- Job: the fixed end stop of a robot's base joint. A lug on the turning part strikes it from either side, 69 mm from the joint's axis.
- Datum: the floor of a slot in the cast base. Below it is a reamed hole, 12 mm H7 and 28.5 mm deep. The slot is 24 mm deep, 13 mm wide and 45 mm long in the direction of the blow.
- A rubber sleeve, 10 mm bore, 14 mm outside and 11 mm long, sits on the pin from 24 mm up.
- The lug strikes between 26 and 35 mm up. Metal passes over at 36.5 mm.
- Load: 2.6 kN from the drive, often. Once, in an overrun, it must absorb 160 J within 16 mm of give and not break off.
- Greased slot, indoors. 4,000 a year.

The pin has two duties: stay straight at 2.6 kN, and yield without snapping at 160 J over 16 mm, which means about 10 kN. The blow lands some 30 mm above the slot floor. At the floor the drive then stresses a 12 mm round to 2,600 × 30 / 170 = 460 MPa, well inside tempered 42CrMo4. It folds fully at 12³/6 × 1,000 / 30 = 9.6 kN.

I don't harden it further, as a hard pin would snap. It is turned from tempered bar and blackened.

The body is 12.04 mm, a press fit in the hole, and 52 mm long: 28 mm in the hole and 24 mm up to the slot's mouth. There it steps down to a 10 mm neck, 11 mm long, for the sleeve. The neck's lever is short, so bending still starts at the slot floor. At 63 mm overall, the pin clears the metal above by 1.5 mm.

The model, in build123d:

```python
"""J1 stop pin, upright. z = 0 is its lower end, 28 mm below the floor of the slot."""

import math
from collections import namedtuple
from build123d import *

LEAD, EDGE = 0.5, 0.3  # a lead-in chamfer, and a broken edge
PRESS = 0.02  # twice this goes onto the pin's diameter, for the press fit in its hole
Key = namedtuple("Key", "wide sunk")
KEYS = {8: Key(3, 1.8), 14: Key(5, 3)}
KEY_ROOM = 0.2


def key_top(shaft, key=None):
    wide, sunk = key or KEYS[shaft]
    return shaft / 2 + wide - sunk


def sign(side):
    return 1 if side[0] == "+" else -1


def spot(side, level, at=(0, 0)):
    """A point from its level along the side's axis and its two other coordinates, in the order x, y, z."""
    point = list(at)
    point.insert("XYZ".index(side[-1]), level)
    return Vector(*point)


def facing(side, level, at=(0, 0)):
    """The plane at that level that looks toward that side."""
    return Plane(spot(side, level, at), (0, 1, 0) if side[1] == "X" else (1, 0, 0), spot(side, sign(side)))


def polar(radius, degrees, at=(0, 0)):
    return at[0] + radius * math.cos(math.radians(degrees)), at[1] + radius * math.sin(math.radians(degrees))


def oblong(u0, u1, v0, v1, r):
    """The corners of a rounded rectangle. An outline is a taut line round circles (u, v, r), anticlockwise; r is negative in a hollow."""
    return [(u1 - r, v1 - r, r), (u0 + r, v1 - r, r), (u0 + r, v0 + r, r), (u1 - r, v0 + r, r)]


def tangents(corners):
    """For each circle of an outline, the bearings from its centre at which the line arrives and leaves."""
    leave = [math.degrees(math.atan2(b[1] - a[1], b[0] - a[0]) - math.acos((a[2] - b[2]) / math.dist(a[:2], b[:2])))
             for a, b in zip(corners, corners[1:] + corners[:1])]
    return [(a, a + ((b - a) % 360 if c[2] >= 0 else -((a - b) % 360))) for c, a, b in zip(corners, leave[-1:] + leave, leave)]


def outline(axis, level, corners):
    if len(corners) == 1:
        return Wire.make_circle(corners[0][2], facing("+" + axis[-1], level, corners[0][:2]))
    arcs = [[spot(axis, level, polar(c[2], t, c)) for t in (a, (a + b) / 2, b)] for c, (a, b) in zip(corners, tangents(corners))]
    edges = []
    for corner, arc, following in zip(corners, arcs, arcs[1:] + arcs[:1]):
        edges += ([Edge.make_three_point_arc(*arc)] if corner[2] else []) + [Edge.make_line(arc[2], following[0])]
    return Wire(edges)


def prism(axis, corners, start, end):
    return Solid.extrude(Face(outline(axis, start, corners)), spot(axis, end - start))


def keyway(shaft, start, end, key=None):
    """The slot in a hub, on +x."""
    half = (key or KEYS[shaft]).wide / 2
    return prism("Z", oblong(0, key_top(shaft, key) + KEY_ROOM, -half, half, 0), start, end)


def machine(cuts):
    """Takes the features off the part that is being built."""
    if cuts:
        add([solid for cut in cuts for solid in cut.solids()], mode=Mode.SUBTRACT)


J1_STOP_D = 12
J1_STOP_NECK = 10
J1_STOP_HIGH = 11
J1_SLOT_DEEP = 24
J1_SOCKET = 28
Turned = namedtuple("Turned", "outside inside cuts keyed", defaults=((), False))


def contour(steps, outward):
    """The (radius, z) corners of a row of steps, with every open edge broken; grooves stay sharp."""
    points, starts = [], [0] + [z for d, z in steps]
    for k, (d, end) in enumerate(steps):
        for z, way, other in ((starts[k], 1, k - 1), (end, -1, k + 1)):
            inner = 0 <= other < len(steps)
            rise = (d - steps[other][0]) / 2 * outward if inner else 9
            groove = inner and outward > 0 and 0 < other < len(steps) - 1 and steps[other][0] < min(steps[other - 1][0], steps[other + 1][0])
            size = (EDGE if inner or end - starts[k] < 2 else LEAD) if d and rise > 0.6 and not groove else 0
            points += [(d / 2 - outward * size, z), (d / 2, z + way * size)][::way] if size else [(d / 2, z)]
    return points


J1_STOP_PIN = Turned([(J1_STOP_D + 2 * PRESS, J1_SOCKET + J1_SLOT_DEEP), (J1_STOP_NECK, J1_SOCKET + J1_SLOT_DEEP + J1_STOP_HIGH)],
                     [(0, J1_SOCKET + J1_SLOT_DEEP + J1_STOP_HIGH)])
piece = J1_STOP_PIN

with BuildPart() as part:
    with BuildSketch(Plane.XZ):
        Polygon(*contour(piece.outside, 1), *contour(piece.inside, -1)[::-1], align=None)
    revolve(axis=Axis.Z)
    machine(piece.cuts)
    if piece.keyed:
        add(keyway(piece.inside[0][0], 0, piece.inside[0][1]), mode=Mode.SUBTRACT)

result = part.part
```
